Fixed for years to an earthed steel flange 3 to 19 mm thick, this body holds the earth end of a grounding lead in damp rooms. Taking x from its back face toward the mouth and y up from its base, a 5/16-18 UNC set screw, 31.75 mm long with a 5.6 mm cup point, enters the top at (21.8, 38.1) with its point leaning 7° toward the back; the lead's terminal is held on the back by No. 10-32 screws at y = 11 and 26.9 that reach 6.4 mm deep, and a 1/4-20 UNC hanger rod enters the base at x = 14.5. A wrench at 6.8 N m makes the set screw push with 5.5 kN, and the yearly need is 5,000.

A 5.5 kN push tries to open the C, and the heel of the throat suffers most. With a 4 mm radius there I estimate about 420 MPa, to be tested, so the iron is a pearlitic malleable grade that yields at 530 MPa; a ferritic one, at about 200, would open. Zinc plating is enough for a part fitted once.

It is sand cast. The jaws and the pocket between the side walls all open toward the mouth, so no core is needed. The walls grow from 4 mm at the mouth to about 6.5 mm at the back. The flange rests on both, and the cup can pass between them to grip thin stock.

The nose gives the set screw about 7 mm of thread, or five turns. The back is 7.5 mm thick, so the terminal's screws stay inside it. A low pad in the pocket gives the rod about 6 mm of thread.

CAD program (CadQuery, mm):

```python
"""Beam clamp body."""

import cadquery as cq
from math import radians, tan

IN = 25.4
LUG_SCREW_D = 0.19 * IN
SET_D = 5 / 16 * IN
ROD_D = IN / 4
BASE_L, BASE_W, BEAM_H, NOSE_L, NOSE_W, BEAM_DRAFT, BEAM_EDGE = 31.5, 25.4, 38.5, 32, 20, 1.1, 0.8
JAW_TIP, JAW_ROOT, BEAM_THROAT, THROAT_R, TOE_R, BACK_R = 7.8, 9, 10.8, 10, 3.5, 1.5
HEEL_R = 4  # wide enough for the sand and for the set screw's 5.5 kN
NOSE_T, NOSE_ROOT, NOSE_R = 6.5, 12, 9  # the top runs level, for five full threads
BEAM_WALL, POCKET_DRAFT = 4, 5  # walls as thick as the iron needs to fill, and thicker toward the back
BEAM_BACK, POCKET_TOP, POCKET_R = 7.5, 30.5, 1.6
SCALLOP_R, SCALLOP_DEPTH = 20, 1.7
PAD_R, PAD_END, PAD_H, ROD_X, SET_X, SET_TILT, BACK_HOLE = 12, 20.5, 1.3, 14.5, 21.8, 7, 11
LUG_PITCH = 15.9
BEAM_SEAT = cq.Plane(origin=(0, BACK_HOLE, 0), xDir=(0, -1, 0), normal=(-1, 0, 0))
BEAM_SLOPE = tan(radians(BEAM_DRAFT))
SET_LEAN = tan(radians(SET_TILT))
NOSE = cq.Plane(origin=(SET_X, BEAM_H - SET_X * BEAM_SLOPE, 0), xDir=(1, -SET_LEAN, 0), normal=(SET_LEAN, 1, 0))  # the set screw leans, and draws the flange into the throat
BASE = cq.Plane(origin=(ROD_X, ROD_X * BEAM_SLOPE, 0), xDir=(1, 0, 0), normal=(0, -1, 0))
LUG_HOLES = [(0, 0), (-LUG_PITCH, 0)]


def beam_section(x, y0, y1, inset, corner=0):
    """A section across the beam clamp, whose sides lean in from base to nose."""
    low, high = [(BASE_W - (BASE_W - NOSE_W) * y / BEAM_H) / 2 - inset for y in (y0, y1)]
    section = cq.Wire.makePolygon([(x, y0, -low), (x, y1, -high), (x, y1, high), (x, y0, low)], close=True)
    if corner:
        section = section.fillet2D(corner, section.Vertices())
    return section


def beam_hollow(floor, draw):
    """The room between the side walls, from the given floor up to the nose."""
    taper = (NOSE_L - BEAM_BACK) * tan(radians(POCKET_DRAFT))
    hollow = cq.Solid.makeLoft(
        [beam_section(BEAM_BACK, floor, POCKET_TOP, BEAM_WALL + draw + taper, POCKET_R),
         beam_section(NOSE_L, floor - draw, POCKET_TOP + draw, BEAM_WALL + draw, POCKET_R)], True)
    return cq.Workplane(obj=hollow).faces("<X").edges().fillet(POCKET_R - 0.2)


def beam_pocket(draw):
    """A low, round-fronted pad from wall to wall carries the rod thread."""
    floor = BEAM_WALL + 2 * draw
    pad = cq.Solid.makeCone(PAD_R + BEAM_WALL, PAD_R - BEAM_WALL, 2 * BEAM_WALL,
                            cq.Vector(PAD_END - PAD_R, floor - BEAM_WALL, 0), cq.Vector(0, 1, 0))
    return (
        beam_hollow(floor, draw)
        .intersect(cq.Workplane().box(3 * NOSE_L, JAW_ROOT, BASE_W, centered=(True, False, True)))
        .cut(cq.Workplane(obj=pad))
        .union(beam_hollow(floor + PAD_H, draw))
    )


def beam_casting():
    """The back is x = 0 and the base y = 0; jaws and pocket draw toward +x."""
    draw = NOSE_L * BEAM_SLOPE
    heel, arch, chin, toe = (BEAM_THROAT, JAW_ROOT), (BEAM_THROAT, BEAM_H - NOSE_ROOT), (SET_X, BEAM_H - NOSE_T - 0.5), (BASE_L, draw)
    foot, crown = (0, 0), (0, BEAM_H)
    outline = [foot, toe, (BASE_L, JAW_TIP), heel, arch, chin, (NOSE_L, BEAM_H - NOSE_T), (NOSE_L, BEAM_H - draw), crown]
    side = cq.Wire.makePolygon([cq.Vector(x, y, 0) for x, y in outline], close=True)
    for corner, radius in ((foot, BACK_R), (toe, TOE_R), (heel, HEEL_R), (arch, THROAT_R), (chin, 2 * THROAT_R), (crown, BACK_R)):
        point = cq.Vector(*corner, 0)
        vertex = min(side.Vertices(), key=lambda v: (v.Center() - point).Length)
        side = side.fillet2D(radius, [vertex])
    profile = cq.Workplane().add(side).toPending().extrude(2 * BASE_W).translate((0, 0, -BASE_W))
    block = cq.Solid.makeLoft([beam_section(0, 0, BEAM_H, 0), beam_section(NOSE_L, 0, BEAM_H, draw)], True)
    scallop = (
        cq.Workplane("XZ", origin=(BASE_L + SCALLOP_R - SCALLOP_DEPTH, JAW_ROOT, 0))
        .circle(SCALLOP_R)
        .extrude(2 * JAW_ROOT)
    )
    return (
        cq.Workplane(obj=block)
        .intersect(profile)
        .faces(">X").edges("<Z or >Z").fillet(NOSE_R)
        .edges().fillet(BEAM_EDGE)
        .cut(beam_pocket(draw))
        .cut(scallop)
    )


result = (
    beam_casting()
    .cut(cq.Workplane(BEAM_SEAT).pushPoints(LUG_HOLES).circle(LUG_SCREW_D / 2).extrude(-(BEAM_BACK + 1)))
    .cut(cq.Workplane(NOSE).circle(SET_D / 2).extrude(NOSE_ROOT, both=True))
    .cut(cq.Workplane(BASE).circle(ROD_D / 2).extrude(JAW_ROOT, both=True))
)
```
